Design the upright that holds a whisker switch, which feels line brackets as a machine approaches them. There is one on each side, so ten a year.

The upright is fixed to the end of a horizontal arm made of 25 × 25 mm slotted aluminium profile, with an M5 thread in its end. All heights count from that arm's axis. At 367.5 mm a short cross piece lies on top of the upright and is held by one M5 screw straight down on its centreline. A diagonal brace meets the upright at about 200 mm, and its tab needs an M5 nut there. Corner brackets with 25 mm legs sit directly above and below the arm, and a third sits under the cross piece, on the side away from the arm. The switch's cable is tied to the upright.

The whisker's tip stands 750 mm up. Allow 20 N there, level and in the plane of arm and brace. The place is outdoors, under spray, and the brace's position may be changed in trials.

The same 25 × 25 mm slotted profile as the arm suits this best. Its slots take the nuts of brace and corner brackets at any height, so the brace can be moved without drilling.

The length is 443 mm: 367.5 mm above the arm's axis and 75.5 mm below. The lower corner bracket needs 37.5 mm of that.

One cross hole lies 75.5 mm from the lower end, for the screw into the arm's end. It is counterbored down to the slot's floor, so that the head seats on solid metal and not on the slot's thin lips. The core at the top end is tapped M5, 18 mm deep, for the cross piece.

The 20 N at the tip make 20 × 0.55 = 11 N m at the brace, which takes the bending before it reaches the arm's single screw.

The profile is 6063-T6, anodised. It is sawn, drilled and tapped.

The model, in build123d:

```python
"""Mast, the upright. It lies along x about its middle, with its top at +x; the arm's axis is at x = -146, and the arm on the +z side.
MAST_Z (its ends) and OUTRIGGER_Z (the arm's axis) are heights above the machine's own zero."""

import math
from collections import namedtuple
from functools import cache
from build123d import *

X, Y, Z = Vector(1, 0, 0), Vector(0, 1, 0), Vector(0, 0, 1)
SIDES = (-1, 1)  # the two ends of a profile
G14, G12 = 13.2, 21  # pipe threads G 1/4 and G 1/2, ISO 228
PITCH = {3: 0.5, 4: 0.7, 5: 0.8, 6: 1, 8: 1.25, 10: 1.5, 12: 1.5, 16: 1.5, 20: 1.5, 25: 1.5, G14: 1.337, G12: 1.814}
TAP_DRILL = {3: 2.5, 4: 3.3, 5: 4.2, 6: 5, 8: 6.8, 10: 8.5, 12: 10.5, 16: 14.5, 20: 18.5, G14: 11.8, G12: 19}
CLEARANCE = {3: 3.4, 4: 4.5, 5: 5.5, 6: 6.6, 8: 9, 10: 11}
COUNTERBORE = {3: 6.5, 4: 8, 5: 9.5, 6: 11, 8: 14}
Series = namedtuple("Series", "cell mouth lip wide straight deep floor screw")
S25 = Series(25, 6.2, 1.8, 13, 4.3, 7.5, 6.6, 5)  # slot 6 profile
MAST_Z = (597, 1040)
OUTRIGGER_Z = 672.5
Bore = namedtuple("Bore", "at way d depth screw thread through sink cone ream", defaults=(0, 0, True, None, 0, False))


def place(at=(0, 0, 0), x=None, z=Z):
    """A place whose own z and x axes point as given."""
    return Plane(origin=at, x_dir=x or (X if abs(z.X) < 0.5 else Y), z_dir=z).location


def row(count, pitch):
    return [(k - (count - 1) / 2) * pitch for k in range(count)]


def plain(d, points, way, depth, **more):
    return [Bore(Vector(p), way, d, depth, **more) for p in points]


def clear(m, points, way, depth, sink=0, **more):
    """Clearance holes for screws of size m, counterbored so deep."""
    return plain(CLEARANCE[m], points, way, depth, screw=m, sink=(COUNTERBORE[m], sink) if sink else None, **more)


def tapped(m, points, way, depth, through=False):
    return plain(TAP_DRILL[m], points, way, depth if through else depth + math.ceil(2 * PITCH[m]), screw=m, thread=depth, through=through)


def spun(outline, mode=Mode.ADD):
    """Revolves an outline of (radius, z) points about z."""
    with BuildSketch(Plane.XZ) as half:
        Polygon(*outline, align=None)
    return revolve(half.sketch, Axis.Z, mode=mode)


@cache
def hole_shape(d, depth, screw, thread, through, sink, cone):
    steps = [(screw / 2, 0), (screw / 2, -thread), (d / 2, -thread)] if thread else [(d / 2, 0)]
    if sink:
        steps = [(sink[0] / 2, 0), (sink[0] / 2, -sink[1]), (d / 2, -sink[1])]
    if cone:
        steps = [(cone / 2, 0), (d / 2, (d - cone) / 2)]
    tip = [(0, -depth)] if through else [(0, -depth - 0.3 * d)]
    wall = steps[:2] if thread == depth else steps + [(d / 2, -depth)]
    with BuildPart() as hole:
        spun([(0, 0), *wall, *tip])
    return hole.part.solid()


def drill(holes):
    """Cuts a list of holes into the piece that is being built."""
    if holes:
        add([place(h.at, z=-h.way) * hole_shape(*h[2:9]) for h in holes], mode=Mode.SUBTRACT)


def cores(series, cells):
    return [(a, b) for a in row(cells[0], series.cell) for b in row(cells[1], series.cell)]


@cache
def section(series, cells):
    """Slotted profile, so many cells wide and high; each core is at the tap's size."""
    s, w, h = series, cells[0] * series.cell, cells[1] * series.cell
    half = [(s.mouth / 2, 0), (s.mouth / 2, -s.lip), (s.wide / 2, -s.lip), (s.wide / 2, -s.straight), (s.floor / 2, -s.deep)]
    arm = [(-9, 19.5), (-4.5, 24), (-4.5, 27.8), (4.5, 27.8), (4.5, 24), (9, 19.5)]
    with BuildSketch() as face:
        RectangleRounded(w, h, 1.5)
        for turn, count, out in ((0, cells[0], h), (90, cells[1], w), (180, cells[0], h), (270, cells[1], w)):
            with Locations(*[Rot(0, 0, turn) * Pos(along, out / 2) for along in row(count, s.cell)]):
                Polygon(*[(-a, b) for a, b in half], *half[::-1], align=None, mode=Mode.SUBTRACT)
        with Locations(*cores(s, cells)):
            Circle(TAP_DRILL[s.screw] / 2, mode=Mode.SUBTRACT)
        if cells == (2, 2):
            with Locations(*[Rot(0, 0, turn) for turn in (0, 90, 180, 270)]):
                Polygon((9, 0), *arm[::-1], (-9, 0), align=None, mode=Mode.SUBTRACT)
        if cells == (1, 2):
            side = [(b - s.cell / 2, a) for a, b in arm]
            Polygon(*side, *[(-a, -b) for a, b in side], align=None, mode=Mode.SUBTRACT)
    return face.sketch


Member = namedtuple("Member", "series cells length holes")


def cross_holes(series, cells, spots, way):
    """Holes across a profile, counterbored to the slot's floor; spots lie on its middle plane."""
    across = series.cell * (cells[0] if abs(way.Y) > 0.5 else cells[1])
    return clear(series.screw, [Vector(p) - way * across / 2 for p in spots], way, across, series.deep)


def end_taps(series, cells, length, ends=SIDES):
    deep = 4 * series.screw - 2
    return [h for s in ends for h in tapped(series.screw, [(s * length / 2, a, b) for a, b in cores(series, cells)], X * -s, deep, True)]


def light_holes(spots, way):
    return cross_holes(S25, (1, 1), [(x, 0, 0) for x in spots], way)


def light_member(length, holes=(), ends=()):
    return Member(S25, (1, 1), length, [*holes, *end_taps(S25, (1, 1), length, ends)])


MAST = light_member(MAST_Z[1] - MAST_Z[0], light_holes([OUTRIGGER_Z - sum(MAST_Z) / 2], Z), [1])
member = MAST

face = section(member.series, member.cells)
with BuildPart() as bar:
    extrude(Plane.YZ * face, member.length / 2, dir=X, both=True)
    drill(member.holes)

result = bar.part
```
